We need the tray that catches spills under the deck of a bench extraction machine. With the deck in place and the drain shut, it must hold 5 litres of water, ethyl acetate or tetrahydrofuran.

Measure from the cabinet wall behind it, the middle of the width and the top of the steel frame that it lies on. The deck is 1,184 x 433 x 3 mm, with its corners rounded to a 4 mm radius. Its rear edge is 4 mm in front of the wall, and its top is 15.5 mm above the frame. Eight M4 studs hold the deck up. They pass through the tray 20 and 375 mm in front of the wall, at 555 and 199 mm left and 97 and 555 mm right. A 16 mm drain tail goes in 123 mm in front of the wall, 502 mm left.

Room is 1,220 mm wide and 460 mm deep. People reach over the front and side edges all day. 40 a year.

Five litres under a low deck means a wide, shallow tray. Inside it measures 1,188 x 436.5 mm, and its lowest edge, at the rear, stands 14 mm above the floor: 7.3 L, less 1.5 L for the deck, leaves 5.7 L.

It is one 1.5 mm sheet of 316 stainless, which stands up to these liquids, laser-cut and folded. A drawing die wouldn't pay at 40 a year. The front and side walls rise 26 mm, and their rims are folded outward and down by 11 mm, so a hand that reaches over meets no cut edge along them, and the long walls are stiff. The rims' lower edges and their open ends at the corners can still be touched, so all edges of the blank are broken by 0.3 mm before it is folded. The model draws them sharp.

Each corner is left open by a 4 mm square, where a bar can be welded in. That is easier to make tight than two thin edges. The stud holes are 4.5 mm, small enough for a sealing washer to cover. Flat PTFE washers, 4.3 x 9 x 1 mm, are asked of the designer of the deck's studs: the usual rubber lip of FKM swells in ethyl acetate and tetrahydrofuran, and could let them through. PTFE creeps under load, so the studs must be tightened again a day later, before the deck goes on. The drain's hole is 16.2 mm. If the tray is overfilled, it runs over at the rear.

The model, in FreeCAD:

```python
"""Drip tray. Its rim is hemmed outward on three sides. With its corners and its drain welded in, it holds 7 L.

The part's origin is at the middle of the rim's front edge, 445 mm in front of the wall, and level with the deck's top, 15.5 mm above the frame; +y points to the wall.
All edges of the blank are broken by 0.3 mm before it is folded; here they are drawn sharp.
"""

import math
import FreeCAD as App
import Part
from FreeCAD import Vector

RIGHT = Vector(1, 0, 0)
BACK = Vector(0, 1, 0)
DOWN = Vector(0, 0, -1)
UP = Vector(0, 0, 1)


def both(middle, half):
    return middle - half, middle + half


def shifted(points, way, by):
    return [point + way * by for point in points]


CLEAR = {3: 3.4, 4: 4.5, 5: 5.5, 6: 6.6, 10: 11, 16: 16.5}  # clearance holes
DECK_WASHER = (4.3, 9, 1)  # flat, of PTFE: bore, outside, thickness
BASE_X = 598
BASE_Z = (26, 114)
MEMBERS = (-BASE_X, -242, 54)  # webs of the cross members; a fourth is turned over at the right end
MEMBER_NUT = 43  # from a web to the deck's screws
WIDTH, TRAY_Y, RIM_Z, SHEET, HEM = 1200, (0, 444), 140, 1.5, 11
TRAY_WALL, CORNER_BAR = 3 * SHEET, 4  # the walls' outer faces from the rim's edge; a square bar is welded into each corner
DECK_T = 3
DECK_SPACER = 10
DECK_GAP = DECK_SPACER + DECK_WASHER[2]  # a 1 mm sealing washer under each stud's spacer shuts the stud's hole in the tray
DECK_Z = BASE_Z[1] + SHEET + DECK_GAP + DECK_T
DECK_SCREW_Y = (70, 425)
DECK_SCREWS = [Vector(x, y, DECK_Z) for x in [m + MEMBER_NUT for m in MEMBERS] + [BASE_X - MEMBER_NUT] for y in DECK_SCREW_Y]
HEAD_X, HEAD_Y = -502, 322  # the drain's axis
TAIL_AT = Vector(HEAD_X, HEAD_Y, BASE_Z[1])
TAIL_D = 16
DECK_AT = Vector(0, 0, DECK_Z)
AXIS_WAY = {"x": RIGHT, "y": BACK}


def across(axis, at, u, z):
    """A point on the plane square to an axis: its coordinates are y, z for "x"; x, z for "y"."""
    return Vector(at, u, z) if axis == "x" else Vector(u, at, z)


def folded(axis, span, bends, ends, t):
    """Sheet folded along an axis, with an inside radius of one thickness.

    Each bend is its centre, first angle and last angle; ends are the heights of the two upright free edges.
    """
    sides, starts, stops = [], [], []
    for shift in (0, t):
        side, last = [], None
        for (u, z), first_angle, last_angle in bends:
            radius = 2 * t - shift if last_angle > first_angle else t + shift
            arc = []
            for angle in (first_angle, (first_angle + last_angle) / 2, last_angle):
                a = math.radians(angle)
                arc.append(across(axis, span[0], u + radius * math.cos(a), z + radius * math.sin(a)))
            if last is None:
                last = Vector(arc[0].x, arc[0].y, ends[0])
                starts.append(last)
            side.append(Part.LineSegment(last, arc[0]).toShape())
            side.append(Part.Arc(*arc).toShape())
            last = arc[2]
        stop = Vector(last.x, last.y, ends[1])
        side.append(Part.LineSegment(last, stop).toShape())
        stops.append(stop)
        sides.append(side)
    first_end = Part.LineSegment(starts[1], starts[0]).toShape()
    last_end = Part.LineSegment(stops[0], stops[1]).toShape()
    section = Part.Face(Part.Wire(sides[0] + [last_end] + sides[1][::-1] + [first_end]))
    return section.extrude(AXIS_WAY[axis] * (span[1] - span[0]))


def holes(points, out, d, depth):
    """Holes from the face that looks toward out."""
    return [Part.makeCylinder(d / 2, depth, p, out * -1) for p in points]


half, floor, wall, corner = WIDTH / 2, BASE_Z[1], TRAY_WALL, TRAY_WALL + CORNER_BAR
bend = 2 * SHEET  # outside radius
hem_y, hem_z = SHEET + (wall - SHEET) / 2, RIM_Z - bend
foot_y, foot_z = wall + bend, floor + bend

front_to_back = folded(
    "x",
    both(0, half - corner),
    [
        ((hem_y, hem_z), 180, 0),
        ((foot_y, foot_z), 180, 270),
        ((TRAY_Y[1] - bend, foot_z), 270, 360),
    ],
    (RIM_Z - HEM, DECK_Z),
    SHEET,
)
side_to_side = folded(
    "y",
    (corner, TRAY_Y[1] - CORNER_BAR),
    [
        ((hem_y - half, hem_z), 180, 0),
        ((foot_y - half, foot_z), 180, 270),
        ((half - foot_y, foot_z), 270, 360),
        ((half - hem_y, hem_z), 180, 0),
    ],
    (RIM_Z - HEM, RIM_Z - HEM),
    SHEET,
)

tray = front_to_back.fuse(side_to_side).removeSplitter()
drilled = holes(shifted(DECK_SCREWS, DOWN, DECK_T + DECK_GAP), UP, CLEAR[4], SHEET)
drilled += holes([TAIL_AT], DOWN, TAIL_D + 0.2, SHEET)
tray = tray.cut(Part.makeCompound(drilled))

result = tray.translated(DECK_AT * -1)
Part.show(result)
```
